- Tensions a toothed belt: pushes a sliding motor plate away from the driven pulley, then stays locked. Two work side by side on each plate.
- Datum: axis of an M6 threaded hole, 14 mm deep, in a flat land.
- The plate is 6.35 mm thick and lies on the same land. Its straight edge is 9.5 mm from the datum at mid-travel, and must move 3 mm either way.
- Worst belt: 750 N in each of two spans, so 1500 N on the plate and 750 N on each of these parts.
- Set by hand with a common spanner, then clamped by the M6 screw.
- Dry, indoors. 1600 a year.

A disc that turns about an off-centre screw gives fine travel and needs no thread of its own. I turn it from hexagon bar in free-cutting steel, so the spanner flats come with the stock.

- The disc is 19 mm across, and its hole is 3 mm off centre. Its edge therefore reaches from 6.5 to 12.5 mm from the screw, which is the asked 9.5 ± 3 mm.
- At 7 mm high it stands 0.65 mm above the plate, so the hexagon turns freely over it.
- The hexagon is 19.05 mm across flats and 6 mm high.
- At worst the belt turns it back with 750 × 3 mm = 2.25 N m. The spanner holds that until the screw is tight.
- The 6.6 mm hole leaves 3.2 mm of wall at its thinnest.
- Zinc plating keeps rust off.

The part in build123d (millimetres):

```python
"""Eccentric. Turned by its hexagon about its screw, it tensions a belt.

The origin is the centre of the disc's underside, which lies on the land; the brief's datum, the screw's axis, is at x = 0, y = 3.
"""

from build123d import *

CLEAR = {3: 3.4, 4: 4.5, 5: 5.5, 6: 6.6, 8: 9}
ECCENTRIC_D = 19
ECCENTRIC_H = 7
ECCENTRIC_FLATS = 19.05
ECCENTRIC_HEX_H = 6
ECCENTRIC_THROW = 3
UP = (Align.CENTER, Align.CENTER, Align.MIN)


def level(z):
    return Plane.XY.offset(z)


def hexagon(flats, z, height, mode=Mode.ADD):
    with BuildSketch(level(z)) as sketch:
        RegularPolygon(flats / 2, 6, major_radius=False)
    extrude(sketch.sketch, height, mode=mode)


with BuildPart() as eccentric:
    Cylinder(ECCENTRIC_D / 2, ECCENTRIC_H, align=UP)
    hexagon(ECCENTRIC_FLATS, ECCENTRIC_H, ECCENTRIC_HEX_H)
    with Locations((0, ECCENTRIC_THROW)):
        Hole(CLEAR[6] / 2)

result = eccentric.part
```
